- Keeps twenty sprung plungers in line in a robot forearm. Each plunger pushes a cord liner forward to keep its cord tight.
- It stands against the front of an aluminium guide plate. Datum: the middle of that plate's lower edge, y along it, z up. The plate is 74 mm long at the bottom and 15.5 high, with ends leaning in 20°.
- Plungers: 3.5 mm across, 5 long, 7 mm of travel.
- Plunger axes at z = 6.6: y = ±6.9, ±11.3, ±22.5, ±26.9, ±31.3. At z = 11: y = ±4.7, ±9.1, ±13.5, ±24.7, ±29.1.
- A 1.5 mm liner leaves each plunger at the front.
- With a cord slack, its plunger must be held at the end of its travel, against 2 N.
- It comes off with hand tools.
- 40 a year.

Twenty springs at 2 N push with only 40 N in all, so strength does not call for metal. The part is printed in PA12 with its bores upright. The bores are then drilled in the guide plate's own jig, so that both patterns agree.

Each bore is 3.6 mm for the 3.5 mm plunger. The closest bores are 4.4 mm apart, which leaves 0.8 mm of wall. The bore runs 12 mm deep for plunger and travel, then narrows to a 2 mm eye. The liner passes the eye and the plunger cannot, so nothing springs out when a cord is slack. With a 1.5 mm end wall the cage is 13.5 mm deep.

The outline follows the guide plate's leaning ends but is 14 mm high, just under the plate's height.

Two M2.5 screws hold it, at y = ±24.7 and z = 2.7. There each sits midway between two bores and keeps about 1.3 mm of wall to both.

CAD program (build123d, mm):

```python
"""Plunger cage. It lies ahead of the guide plate. Each plunger slides in a bore whose end only the liner passes."""

import math
from build123d import *

LEAD_IN = 0.3
COLUMNS = 5
PITCH = 36
WHEEL_AT = 1.2
WHEEL_WIDTH = 3.5
SPOOL_GROOVE = 2.8
SPOOL_FLANGE = 0.5
SPOOL_GAP = 0.2
KNOT_FLANGE = (11.8, 0.7)
SPOOL_AT = WHEEL_AT + WHEEL_WIDTH
CONE_AT = SPOOL_AT + KNOT_FLANGE[1] + SPOOL_GROOVE + SPOOL_FLANGE
OUTER_SPOOL_AT = CONE_AT + SPOOL_GAP
CORD_LEVELS = [floor + SPOOL_GROOVE / 2 for floor in (SPOOL_AT + KNOT_FLANGE[1], OUTER_SPOOL_AT + SPOOL_FLANGE)]
GUIDE_LENGTH = 74
GUIDE_MITRE = 20
FAN_OUT_FIRST, FAN_OUT_STEP, FAN_OUT_STAGGER = 4.5, 2.2, 0.2  # the cords' holes beside each row of spools
PLUNGER_LENGTH = 5
PLUNGER_BORE = 3.6
PLUNGER_STROKE = 7
CAGE_END, CAGE_HEIGHT, CAGE_EYE = 1.5, 14, 2
CAGE_DEPTH = PLUNGER_LENGTH + PLUNGER_STROKE + CAGE_END
CAGE_SCREWS = [(side * (PITCH / 2 + FAN_OUT_FIRST + FAN_OUT_STEP), 2.7) for side in (-1, 1)]
M2_5_CLEAR = 2.8


def tan(angle):
    return math.tan(math.radians(angle))


def face(points):
    area = sum(a[0] * b[1] - a[1] * b[0] for a, b in zip(points, (*points[1:], points[0])))
    return Face(Wire.make_polygon(points if area > 0 else points[::-1]))


def turned(outline):
    """An outline of radius and height, turned about z."""
    return Solid.revolve(Plane.XZ * face(outline), 360, Axis.Z)


def cut(*tools):
    add([solid for tool in tools for solid in tool.solids()], mode=Mode.SUBTRACT)


def cord_edge(column, row, level):
    """The side of its row on which a cord runs. A spool's two cords leave on opposite sides, and change sides from column to column."""
    return row * (-1) ** (level + column)


def guide_hole(column, row, level):
    """A cord's hole in a guide plate: y along the plate's lower edge, then its height z."""
    return row * PITCH / 2 + cord_edge(column, row, level) * (FAN_OUT_FIRST + FAN_OUT_STEP * column), CORD_LEVELS[level] + FAN_OUT_STAGGER * (2 * level - 1)


GUIDE_HOLES = [guide_hole(column, row, level) for column in range(COLUMNS) for row in (1, -1) for level in (0, 1)]

r, eye, end = PLUNGER_BORE / 2, CAGE_EYE / 2, PLUNGER_LENGTH + PLUNGER_STROKE
with BuildPart() as part:
    with BuildSketch(Plane.YZ):
        Trapezoid(GUIDE_LENGTH, CAGE_HEIGHT, 90 - GUIDE_MITRE, align=(Align.CENTER, Align.MIN))
        with Locations(*CAGE_SCREWS):
            Circle(M2_5_CLEAR / 2, mode=Mode.SUBTRACT)
    extrude(amount=-CAGE_DEPTH)
    bore = Rot(0, -90, 0) * turned([(0, 0), (r, 0), (r, end), (eye, end + (r - eye) / tan(59)), (eye, CAGE_DEPTH - LEAD_IN), (eye + LEAD_IN, CAGE_DEPTH), (0, CAGE_DEPTH)])
    cut(*[Pos(0, y, z) * bore for y, z in GUIDE_HOLES])

result = part.part
```
